Eight levelling feet carry a hot table of 1600 kg and its load of 1000 kg. In each foot a screw joins the pad on the floor to the frame. Heights are from the pad's top face, with the foot at its normal setting.
- Pad: a bore of 20 through a web 18 thick, then a recess of 36 below. A thrust washer, 20.2 x 36 x 1.5, lies on top.
- Frame: a bush threaded M24 x 3, from height 60 to 96, with a lock nut 21.5 high under it.
- From there the frame must go 20 up and 5.5 down, with the bush's whole thread in use.
- Worst load: all of the 1000 kg over one foot, besides its share of the table, 9.8 + 2.0 = 11.8 kN.
- It is turned by spanner under load while the pad stands still. The pad must stay on when the table is lifted.
- Workshop floor; 160 a year.

One turned piece does three jobs: it turns in the pad, takes the spanner and screws into the frame.

The spigot is 19.9 in the pad's bore of 20. A circlip groove lies 18.3 down, 0.3 below the web, so the pad hangs on when lifted but never binds. The weight goes through the shoulder of the 42 neck on to the washer, not through the spigot.

The neck ends at 33. The lock nut's underside is at 38.5, which leaves the 5.5 of downward travel. Flats 36 across take the spanner. The thread ends at 121, so with the frame raised by 20 it still stands 5 above the bush.

The thinnest loaded section is the 20 mm thread relief: 11,800 / 314 = 38 MPa. Strength is therefore ample, and C45 is chosen because its flats and thread bruise less than mild steel's. It is turned from bar, the flats are milled, and it is blackened, which adds almost nothing to the thread.

CAD program (build123d, mm):

```python
"""Foot spindle."""

from build123d import *

NECK_D = 42
NECK_H = 33
FOOT_THREAD = 24
FOOT_THREAD_L = 88
SPIGOT_D = 20
SPIGOT_L = 24
SPIGOT_PLAY, RELIEF_D, RELIEF_L, SPINDLE_CHAMFER, FLATS, FLATS_H = 0.1, 20, 6, 2, 36, 18
THRUST_WASHER, CIRCLIP, CIRCLIP_GROOVE = (20.2, 36, 1.5), (19, 26, 1.2), 1.3  # the spindle turns in its pad; groove to DIN 471
PAD_WEB = 18
PAD_FLOAT = 0.3
LEAD_IN = 1
CUT = Mode.SUBTRACT


def slab(w, h, z0, z1, at=((0, 0),), r=0, mode=Mode.ADD):
    """Rectangular pads or pockets between two levels."""
    with BuildSketch(Plane.XY.offset(z0)) as outline:
        with Locations(*at):
            RectangleRounded(w, h, r) if r else Rectangle(w, h)
    extrude(outline.sketch, z1 - z0, mode=mode)


def disc(d, z0, z1, at=((0, 0),), plane=Plane.XY, mode=Mode.ADD):
    """Round bosses between two levels of a plane."""
    with BuildSketch(plane.offset(z0)) as outline:
        with Locations(*at):
            Circle(d / 2)
    extrude(outline.sketch, z1 - z0, mode=mode)


def grid(dx, dy, nx, ny, x=0, y=0):
    return [(x + (i - (nx - 1) / 2) * dx, y + (j - (ny - 1) / 2) * dy) for i in range(nx) for j in range(ny)]


def rim(part, level):
    """The outer edges of the piece's lowest (0) or highest (-1) face."""
    return part.faces().sort_by(Axis.Z)[level].outer_wire().edges()


groove, shoulder = -PAD_WEB - PAD_FLOAT, THRUST_WASHER[2]
with BuildPart() as p:
    disc(SPIGOT_D - SPIGOT_PLAY, -SPIGOT_L, groove - CIRCLIP_GROOVE)
    disc(CIRCLIP[0], groove - CIRCLIP_GROOVE, groove)
    disc(SPIGOT_D - SPIGOT_PLAY, groove, shoulder)
    disc(NECK_D, shoulder, NECK_H)
    disc(RELIEF_D, NECK_H, NECK_H + RELIEF_L)
    disc(FOOT_THREAD, NECK_H + RELIEF_L, NECK_H + FOOT_THREAD_L)
    chamfer(rim(p, -1), SPINDLE_CHAMFER)
    chamfer(rim(p, 0), LEAD_IN)
    slab(NECK_D, NECK_D, 0, FLATS_H, grid(0, FLATS + NECK_D, 1, 2), mode=CUT)  # spanner flats

result = p.part
```
